Datum: the valve's seating face, x outward along its axis; mm.
- Turning plug of a three-way vacuum valve. The chamber joins it along the axis. Two hose passages, 4.7 across, meet it at x 28, opposite each other.
- Lever towards a hose: that hose open, the other shut. Lever square to both: all shut.
- Seat: taper 1 in 10, from 15.15 across at x 14 to 17.4 at x 36.5, then a straight bore of 17.4.
- O-ring 14 x 2 seals the outer end at x 38.5.
- A washer, 10 bore and 16 outside, bears on a shoulder at x 41.5; a spring presses it with 20 N.
- The lever's hub starts at x 51 and has a socket 10 across with flats 7.7 apart; a 2.9 tapping screw holds it.
- No passage under 4. No grease; water vapour; 5 to 40 °C.
- Hand force at the lever under 20 N. 3,000 a year.

Without grease the plug has to slide dry against its seat, so I choose PTFE. It creeps, but the taper lets the spring push it home as it does. Vacuum helps: 0.1 MPa on the 17.4 bore adds 24 N to the spring's 20.

An axial bore of 6.5 stays open to the chamber, and one 5 mm hole leaves it sideways at x 28, on the lever's side. With the lever square to the hoses, hole and passage are a quarter turn apart, 13 mm round the taper. Less the two half-widths, that leaves about 8 mm of sealing surface.

The O-ring's groove is 14.1 across, so in the 17.4 bore the ring is squeezed by 17.5%. The stem is 10 across with flats 7.5 apart from x 50.5, and has a 2.3 pilot for the screw.

It is turned from rod, which leaves no parting line on the taper; the flats and the side hole follow.

The model, in build123d:

```python
"""Valve rotor. A 1 in 10 taper plug with an L passage: along the axis from the chamber, then out under the lever."""

from build123d import *

BARREL_D = 23
SEAT_TO = 36.5
SEAT_D = 17.4
SEAT_TAPER = 0.1
SEAT_PRESS = 0.04
BARB_X = 28
BARB_BORE = 5
ROTOR_FROM, ROTOR_SHOULDER, ROTOR_END, JOURNAL_D, ROTOR_BORE = 16, 41.5, 57.5, 17.2, 6.5
RING_X, RING_GROOVE_D, RING_GROOVE_W = 38.5, 14.1, 2.65
SHAFT_D, SHAFT_AF, FLATS_FROM, SHAFT_PILOT, SHAFT_PILOT_DEPTH = 10, 7.5, 50.5, 2.3, 10
LOW = (Align.CENTER, Align.CENTER, Align.MIN)


def turned(*profile):
    """A solid of revolution about x, from (x, diameter) corners."""
    with BuildPart() as solid:
        with BuildSketch():
            Polygon(*[(x, d / 2) for x, d in profile], align=None)
        revolve(axis=Axis.X)
    return solid.part


def seat_d(x):
    return SEAT_D - SEAT_TAPER * (SEAT_TO - x)


ROTOR_PLUG = [(ROTOR_FROM, seat_d(ROTOR_FROM) - 1), (ROTOR_FROM + 0.5, seat_d(ROTOR_FROM + 0.5) + SEAT_PRESS),
              (SEAT_TO - (SEAT_D + SEAT_PRESS - JOURNAL_D) / SEAT_TAPER, JOURNAL_D), (ROTOR_SHOULDER, JOURNAL_D)]
ROTOR_SHAFT = [(ROTOR_SHOULDER, SHAFT_D), (ROTOR_END - 0.5, SHAFT_D), (ROTOR_END, SHAFT_D - 1)]
ROTOR_BORE_END = BARB_X + BARB_BORE

with BuildPart() as rotor:
    add(turned((ROTOR_FROM, 0), *ROTOR_PLUG, *ROTOR_SHAFT, (ROTOR_END, 0)))
    near, far = RING_X - RING_GROOVE_W / 2, RING_X + RING_GROOVE_W / 2
    add(turned((near, RING_GROOVE_D), (near, BARREL_D), (far, BARREL_D), (far, RING_GROOVE_D)), mode=Mode.SUBTRACT)
    for mouth, end, d, way in ((ROTOR_FROM, ROTOR_BORE_END, ROTOR_BORE, 1), (ROTOR_END, ROTOR_END - SHAFT_PILOT_DEPTH, SHAFT_PILOT, -1)):
        add(turned((mouth, 0), (mouth, d), (end, d), (end + way * 0.3 * d, 0)), mode=Mode.SUBTRACT)
    with Locations(Plane.XZ), Locations((BARB_X, 0)):
        Cylinder(BARB_BORE / 2, SEAT_D, align=LOW, mode=Mode.SUBTRACT)
    with BuildSketch(Plane.YZ.offset(FLATS_FROM)), GridLocations(SHAFT_AF + SHAFT_D, 0, 2, 1):
        Rectangle(SHAFT_D, SHAFT_D)
    extrude(amount=SHAFT_D, mode=Mode.SUBTRACT)

result = rotor.part
```
